Spilled meal and dust must not fall into the slewing drive through the gap between a column and the round skirt that turns with it. Close that gap.

Origin on the slewing axis, y to the back:
- Column: 390 × 250 mm with 10 mm corners, centred at y 20. It is two posts, each 100 mm wide, with an open channel between them. A door 280 mm wide and 2 mm thick lies on the posts' backs and ends 9 mm above the part. Rail pads on its front reach x ±185. Its top cap has a nose 326 mm wide, out to y −145. The part is lowered over the finished column.
- Support: four M6 spacers on Ø570, at 0°, 90°, 180° and 270°.
- Above its edge: the skirt's rim, bore Ø605. Skirt inside: Ø650.
- On it: a bellows that walls off the column's front, x ±195 and out to y −176, on a frame with M4 screws at (±160, −195), put in from above with no access below; a grease block held by an M6 union at (160, 222).

Light loads only. 60 a year.

This is a dust shield on four supports, so it is a flat disc of 2 mm S235, laser-cut and powder-coated. At Ø640 it clears the skirt by 5 mm and reaches 17.5 mm under the rim, which rests on it and closes the gap there.

The opening follows the column with a 2 mm gap. In front a bay 374 mm wide runs out to y −147, so the cap's nose and the rail pads pass when the disc comes down from the top. That keeps it in one piece, with no split to seal. The bellows wall off the bay.

Left open, the 2 mm gap round the rest of the column would let meal and dust fall through. Once the disc is screwed down, the gap is filled with a bead of elastic sealant along the posts' backs and outer sides, and round the column's front corners as far as the bellows. Between the posts a bead has nothing to hold to, and a slot 190 mm wide and 9 mm high would stay open under the door. There a strip of closed-cell foam, 15 × 15 mm and 280 mm long, is glued to the disc, tight against the door's outer face. That face is flush with the opening's edge, and the strip overlaps it by 6 mm. Behind each end of the strip a dab of the sealant fills the 2 mm between strip and post, up to the door, or dust would creep in sideways there. To take the door off, cut the two dabs and lift it 6 mm, clear of the strip; renew them afterwards. Disc and column turn together, so neither bead nor strip is sheared. Both are put on at assembly, so the model below is the bare disc.

No one can hold a nut under the bellows screws. Two Ø5.4 holes therefore take self-clinching M4 nuts, pressed in beforehand. Five Ø6.6 holes take the four spacer screws and the grease union.

The part in CadQuery (millimetres):

```python
"""Cover."""

import math
import cadquery as cq


def ring(count, pitch_d, start=0, centre=(0, 0)):
    """Points at even steps on a circle."""
    turns = [math.radians(start + 360 * k / count) for k in range(count)]
    return [(centre[0] + pitch_d / 2 * math.cos(a), centre[1] + pitch_d / 2 * math.sin(a)) for a in turns]


def pair(x, y=0):
    """A point and its mirror image."""
    return [(-x, y), (x, y)]


CLEAR = {3: 3.4, 4: 4.5, 5: 5.5, 6: 6.6, 8: 9, 10: 11, 12: 13.5, 16: 17.5}
COVER_D, COVER_T, COVER_GAP = 640, 2, 2  # the gap is closed with sealant and a foam strip at assembly
GREASE_AT = (160, 222)
CLINCH_HOLE = 5.4  # for self-clinching nuts M4
COVER_SCREWS = ring(4, 570)
COLUMN_W = 390
POST_W = 100
POST_D = 250
POST_R = 10
POST_Y = 20
POST_X = (COLUMN_W - POST_W) / 2
FRONT = POST_Y - POST_D / 2
CAP_NOSE = -145
PAD_W = POST_W - 2 * POST_R  # width of each rail pad
BELLOWS_SCREW_X = 160
BELLOWS_SCREW_Y = -195

BELLOWS_SCREWS = pair(BELLOWS_SCREW_X, BELLOWS_SCREW_Y)


def make_cover():
    column = (
        cq.Workplane("XY", origin=(0, POST_Y, 0))
        .rect(COLUMN_W + 2 * COVER_GAP, POST_D + 2 * COVER_GAP)
        .extrude(COVER_T)
        .edges("|Z")
        .fillet(POST_R)
    )
    cap = (
        cq.Workplane("XY", origin=(0, FRONT, 0))
        .rect(2 * POST_X + PAD_W + 2 * COVER_GAP, 2 * (FRONT - CAP_NOSE + COVER_GAP))
        .extrude(COVER_T)
        .edges("|Z")
        .fillet(2)
    )
    return (
        cq.Workplane("XY")
        .circle(COVER_D / 2)
        .extrude(COVER_T)
        .cut(column)
        .cut(cap)
        .faces(">Z")
        .workplane(origin=(0, 0, COVER_T))
        .pushPoints(COVER_SCREWS + [GREASE_AT])
        .hole(CLEAR[6])
        .faces(">Z")
        .workplane(origin=(0, 0, COVER_T))
        .pushPoints(BELLOWS_SCREWS)
        .hole(CLINCH_HOLE)
    )


result = make_cover()
```
